Under each rotor of a spraying drone a nozzle hangs on a tube, and this piece joins that tube to a rubber buffer which lets it give way to stubble. From the buffer's lower face, a steel plate 19.4 mm across, an M6 stud points 18 mm down; the tube, 16 mm outside and 13 mm inside, begins 11 mm below that face on the same axis, and the nozzle's tip is 245 mm below it and may be struck sideways with 10 N. It lives in spray and is washed daily; 2,000 a year.

A thread at one end and a socket at the other, on one axis, make this a lathe part. I turn it from 6061 bar and anodise it against the spray. The outside is 20 mm and the chamfered end face 19 mm, so the whole of that face bears on the buffer's plate and steadies the stud when the nozzle is struck.

The M6 thread runs through 11 mm of solid metal. The stud is longer than that, and its last 7 mm stand free inside the tube's bore.

Below, a 16.1 mm bore takes the tube for 22 mm, with 0.05 mm all round for adhesive. A 10 N knock puts 10 x 0.212 = 2.1 N m on the socket's mouth; as a couple over some 15 mm of the bond that is about 140 N, which a bonded sleeve of this length holds easily. The wall there is just under 2 mm. Both outer edges are lightly chamfered.

The part in FreeCAD (millimetres):

```python
"""Stalk socket."""

import FreeCAD as App
import Part
from FreeCAD import Vector

STALK_SOCKET_D, STALK_SOCKET_L, STALK_SEAT = 20, 33, 22
STALK_D = 16


def half_section(points):
    """The face that is revolved for a round piece, from (diameter, position along the axis)."""
    corners = [Vector(d / 2, 0, s) for d, s in points]
    return Part.Face(Part.makePolygon(corners + corners[:1]))


section = half_section([(6, 0), (STALK_SOCKET_D - 1, 0), (STALK_SOCKET_D, -0.5), (STALK_SOCKET_D, 1 - STALK_SOCKET_L), (STALK_SOCKET_D - 1, -STALK_SOCKET_L),
                        (STALK_D + 0.1, -STALK_SOCKET_L), (STALK_D + 0.1, STALK_SEAT - STALK_SOCKET_L), (6, STALK_SEAT - STALK_SOCKET_L)])
socket = section.revolve(Vector(0, 0, 0), Vector(0, 0, 1), 360)

result = socket
Part.show(result)
```
